- Supports the outer bearing of a driven wheel on a small robot. 200 are needed a year.
- Datum: the outer face of the 3 mm chassis wall, on the wheel's axis, outward positive.
- Behind the wall sits a gear motor. Its round boss, 24.96 mm across, stands 2 mm proud of the datum. Its face has four M4 threads, 8 mm deep, on a 35 mm circle, reached through holes in the wall.
- The bearing measures 17 x 26 x 5 mm and lies between 19 and 24 mm. It arrives already fixed on the wheel's hub and must slide in and out with it. It must carry no thrust.
- A rotating sleeve, up to 17 mm across, runs from the bearing inward to the motor.
- The wheel's hub begins to need its room at 29 mm. Its rim and tyre reach further in, to 16 mm, and leave a round space 68 mm across for the housing.
- Radial load on the bearing: 305 N at worst. Dry rooms.

What matters is that the bearing runs true to the motor's shaft. The part is therefore turned from 6061 bar, with the 26.01 mm seat and the 25 mm pilot bore cut in one set-up. The pilot fits over the motor's boss and centres the housing without dowels.

The seat is 7 mm deep for a 5 mm bearing. That leaves 1 mm free on each side, so the outer ring finds its own place and takes no thrust. At 305 N the seat sees 305 / (26 × 5) = 2.3 MPa, which aluminium carries easily.

The body is 44 mm across and 25 mm long. Four 4.5 mm holes run through its full length on the 35 mm circle, so the same long screws clamp housing, wall and motor together. The holes leave 2.2 mm of wall to the seat and to the outside.

The model, in build123d:

```python
"""Bearing housing."""

import math
from build123d import *

LEAD_IN = 0.4
CLEAR = {3: 3.4, 4: 4.5, 5: 5.5}  # ISO 273 medium
B6803 = (17, 26, 5, 19.9)
REAR_SEAT = B6803[1] + 0.01
MOTOR_BOSS = 25
MOTOR_PCD = 35
HOUSING_D, HOUSING_L, BEARING_FLOAT = 44, 25, 1


def chamfered(points):
    """An outline whose corners (r, z, c) are broken by c."""
    out = []
    for k, (r, z, *c) in enumerate(points):
        for other in (points[k - 1], points[(k + 1) % len(points)]) if c else ():
            step = c[0] / math.dist((r, z), other[:2])
            out.append((r + (other[0] - r) * step, z + (other[1] - z) * step))
        out += [] if c else [(r, z)]
    return out


def half_section(*points):
    """The half section of a turned piece, to be revolved about z."""
    with BuildSketch(Plane.XZ) as section:
        Polygon(*chamfered(points), align=None)
    return section.sketch


SEAT_FLOOR = HOUSING_L - B6803[2] - 2 * BEARING_FLOAT
HOUSING_BORE = [(REAR_SEAT / 2, HOUSING_L, 0.6), (REAR_SEAT / 2, SEAT_FLOOR), (MOTOR_BOSS / 2, SEAT_FLOOR), (MOTOR_BOSS / 2, 0, LEAD_IN)]

with BuildPart() as housing:
    revolve(half_section((HOUSING_D / 2, 0, LEAD_IN), (HOUSING_D / 2, HOUSING_L, LEAD_IN), *HOUSING_BORE), Axis.Z)
    with PolarLocations(MOTOR_PCD / 2, 4, 45):
        Hole(CLEAR[4] / 2)

result = housing.part
```
